Four of these hold up the rack of a riderless bicycle, two on each side, so forty are needed a year. On each side a level 12 mm aluminium rail runs fore and aft, its axis 70.5 mm from the bicycle's middle plane. The upper edge of an upright aluminium foot plate lies 234 mm below that axis, and the plate's inner face is 75.5 mm from the middle plane. One strut meets the rail 28 mm ahead of the rear axle, the other 90 mm behind it, and both must land on the plate, which reaches from 4 to 58 mm behind the axle at its top. The rack carries a 3 kg box over bumps of 3 g; let one strut bear it all. A speed sensor's plate is welded across the left pair, 136 mm below the rail's axis. Everything is welded, and lives in the rain.

Three kilograms at 3 g is about 90 N. On a 10 x 1.5 mm tube with 40 mm² of section that is about 2 MPa of compression, so strength doesn't set the size. The wall is there for the torch, which would burn through anything much thinner. 6061-T6 matches the rail and plate that it is welded to.

Both struts lean by 10°, one backwards and one forwards on the way down, and land about 18 and 44 mm behind the axle. With equal angles and lengths, one piece serves all four places.

Stock tube is sawn to about 261 mm. The top is notched to fit round the 12 mm rail, with blunt tips that don't melt away. The lower end is cut square, because it lies against the plate instead of standing on it. With its axis 70.5 mm out, a 10 mm tube just touches the plate's face, and a lap of 28 mm in height leaves room for a weld along each side.

The model, in FreeCAD:

```python
"""Rack strut.

It is drawn along X, from the rail's axis at the origin down to the foot. Its places on the bicycle
count x backwards from the rear axle, y from the middle plane and z up from the ground.
"""

import math
import FreeCAD as App
import Part
from FreeCAD import Vector

RACK_Z = 730
RACK_D = 12
RACK_WALL = 1.5
STRUT_D = 10
STRUT_LEAN = 10
STRUT_LOW = 468


def cos(angle):
    return math.cos(math.radians(angle))


STRUT_L = (RACK_Z - STRUT_LOW) / cos(STRUT_LEAN)


def ear(d, meets):
    """How far from the other tube's axis a coped end is sawn off, which leaves its ears blunt."""
    return round(math.sqrt(meets**2 - d**2) / 2 + 1.5, 1)


def cope(tube, frame, d, meets):
    """Cuts the end of a tube to lie on another one."""
    other = Part.makeCylinder(meets / 2, 6 * meets, Vector(0, 0, -3 * meets))
    # the seam goes on the side away from the tube's body
    other.rotate(Vector(0, 0, 0), Vector(0, 0, 1), 180)
    saw = Part.makeBox(2 * meets, 2 * meets, 6 * meets, Vector(ear(d, meets) - 2 * meets, -meets, -3 * meets))
    for tool in (other, saw):
        tube = tube.cut(tool.transformed(frame.toMatrix()))
    return tube


# In the tube's own coordinates: Z is the axis of the tube that it meets, X points along the tube's body.
STRUT_COPE = App.Placement(Vector(0, 0, 0), App.Rotation(Vector(0, 1, 0), STRUT_LEAN))

outer = Part.makeCylinder(STRUT_D / 2, STRUT_L, Vector(0, 0, 0), Vector(1, 0, 0))
bore = Part.makeCylinder(STRUT_D / 2 - RACK_WALL, STRUT_L, Vector(0, 0, 0), Vector(1, 0, 0))
strut = cope(outer.cut(bore), STRUT_COPE, STRUT_D, RACK_D)

result = strut
Part.show(result)
```
